Four equal links, two on each side, carry the brush deck of a floor scrubber so that it rises and falls without tilting.

- With the deck down, its pivot lies 138.2 mm ahead of the frame's pivot and 22.5 mm below it. With the deck up, it lies as far above.
- Each pivot is a shoulder screw, 8 mm in diameter, with 8 mm between the plate and the screw's head.
- A flanged polymer bush runs on each screw: 10 mm outside, 7.8 mm long including a 1.5 mm flange on the plate's side. The link holds the bush, and the screw's head must rub on the bush only.
- The brush's peak torque of 32 N m reaches the links as push and pull, 133 mm apart across the machine: 120 N in each link.
- Constant spray of water and detergent.
- 1,200 a year.

The pivot positions fix the length: √(138.2² + 22.5²) = 140 mm between centres. What remains is a flat bar with two accurate holes.

Behind its flange the bush is 6.3 mm long, so 6 mm sheet leaves it 0.3 mm proud, and the screw's head runs on polymer. The bar is 20 mm wide with round ends, which leaves 5 mm of metal on each side of a 10 mm bore. That is 60 mm² at the weakest section, or 2 MPa under 120 N. Stiffness and wall round the bush decide the width, not strength.

I choose stainless 304 because a coating would chip at the pivots and rust in the spray. The outline is laser-cut. The bores are then reamed, since a pressed bush needs a rounder hole than the laser leaves. Tumbling takes off the burrs. Both ends are alike, so a link can be swapped end for end. It can still be turned over once its bushes are in: press both in from the same face, and fit that face toward the plate. The other way, only 0.3 mm of bush keeps the link off the plate.

The model, in CadQuery:

```python
"""Deck link."""

import cadquery as cq

LINK_W = 20
LINK_T = 6
BUSH_D = 10
DECK_LINK = 140

length = DECK_LINK

result = (
    cq.Workplane("XY")
    .center(length / 2, 0)
    .slot2D(length + LINK_W, LINK_W)
    .pushPoints([(-length / 2, 0), (length / 2, 0)])
    .circle(BUSH_D / 2)
    .extrude(LINK_T)
)
```
